An air cylinder's rod has to push and pull a guided slide with up to 334 N without being forced sideways, and this piece makes that link. The rod carries a 1/4-28 UNF thread 12.7 mm long, and a jam nut 4 mm thick and 11.1 mm across flats locks the piece from behind. Measured forward from the slide's rear face, an upright slot 9.6 mm wide runs in for 4 mm, then widens to 12.6 mm for the next 3.1 mm; it is open above and below, with 15 mm between the guide's floors. The nut must not touch the slide. The piece's place on the thread sets the jaws' travel within the stroke, and the rod must not turn in service. 300 a year, in grease.

Since the slide's slot is a T, I turn a disc on a neck, from pre-hardened 42CrMo4 bar, with the rod's thread right through, so the fitter can run it along the rod to set the travel. The disc is 3 mm thick, which leaves 0.1 mm of end play. It is 13.5 mm across, so it can float up and down between the guide floors.

Two milled flats, 12 mm apart, leave 0.3 mm at each side of the slot and keep the rod from turning. The neck is 9 mm across for the same float. Its length of 4.5 mm passes the 4 mm lip and holds the nut at least 0.4 mm clear of the slide. Round the thread the neck still has 32 mm², so 334 N gives about 10 MPa. Blackening is enough in grease.

CAD program (CadQuery, mm):

```python
"""Rod end. Its place on the rod's thread sets the jaws' travel within the stroke, and a jam nut locks it. Its flats keep the rod from turning. The disc's front face is z = 0, and +z runs back along the rod, toward the nut."""

import cadquery as cq

ROD_D = 6.35
DEBURR = 0.15
END_D = 13.5
END_AF = 12
END_T = 3
END_NECK_D = 9
END_NECK_L = 4.5
END_L = END_T + END_NECK_L

result = (
    cq.Workplane("XY")
    .circle(END_D / 2)
    .extrude(END_T)
    .faces(">Z")
    .workplane()
    .circle(END_NECK_D / 2)
    .extrude(END_NECK_L)
    .edges("<Z or >Z")
    .chamfer(DEBURR)
    .intersect(cq.Workplane("XY").box(END_AF, END_D, END_L, centered=(True, True, False)))
    .faces(">Z")
    .workplane()
    .hole(ROD_D)
)
```
